A toy robot's head swings up through about 90° in every cycle on two short pins, one at each side. I need that pin.

Measure along the hinge axis from the inner face of the head's cheek. The cheek is 3.3 mm thick and has a 1.98 mm hole, in which the pin must stay fast. After a 0.4 mm gap comes the hood's bearing, from 3.7 to 8.5 mm, with 2.2 mm of room for the pin. It is open below up to 6.4 mm and open above from 5.8 mm, so a load up or down meets only one half of it. The pin is pushed in from the bearing's side. Both neighbours are ABS. If a child lifts the toy by its head, each pin carries about 6.5 N across its axis. We use 400,000 a year, indoors, in homes where hands are sometimes damp.

The holes call for a 2 mm pin: tight in the cheek, free in the bearing. Steel is far stronger than needed. At worst the 6.5 N lies on the bearing's outer half, 4.1 mm from the cheek, and the pin sees 27 N mm over 0.79 mm³, or 34 MPa. A moulded ABS peg of the same size would be at about three quarters of its yield, with little left for a drop.

At 8 mm long, the pin fills almost the whole bearing and leaves 2.9 mm in the cheek. It ends just short of both outer faces, so nothing sticks out to rub.

I leave it headless, because the knurl holds it in the cheek and a head would stick out past the bearing. Both ends have a 0.3 mm chamfer, so it finds the tight hole. It is cut from wire and pointed in a heading machine, knurled at the end that grips the cheek, then nickel plated against damp.

The model, in build123d:

```python
"""Flap pin: one of the head's two hinge pins, along z.

z = 0 is the end that grips the cheek, 0.4 mm from the cheek's inner face. The straight knurl there, 0.04 mm proud, isn't drawn.
"""

import math
from build123d import *

DRAFT = 1
PIN = 2
LEAD_IN = 0.3
FLAP_PIN = (PIN, 8)
SKETCH_PLANES = {"x": Plane.YZ, "y": Plane.XZ, "z": Plane.XY}


def plane(axis, at):
    """The sketch plane across an axis: (y, z) on x, (x, z) on y, (x, y) on z."""
    return SKETCH_PLANES[axis].offset(-at if axis == "y" else at)


def peg(axis, centre, d, start, end, taper=DRAFT):
    """A round extrusion, d across at start."""
    way = Vector(*(float(axis == name) for name in "xyz")) * math.copysign(1, end - start)
    base, length = Plane(plane(axis, start).from_local_coords(tuple(centre)), z_dir=way), abs(end - start)
    return Solid.make_cone(d / 2, d / 2 - length * math.tan(math.radians(taper)), length, base) if taper else Solid.make_cylinder(d / 2, length, base)


def boss(axis, centres, d, start, end, taper=DRAFT, mode=Mode.ADD):
    add([peg(axis, centre, d, start, end, taper) for centre in centres], mode=mode)


def shaft(d, length):
    with BuildPart() as rod:
        boss("z", [(0, 0)], d, 0, length, 0)
        chamfer(rod.edges().filter_by(GeomType.CIRCLE), LEAD_IN)
    return rod.part


result = shaft(*FLAP_PIN)
```
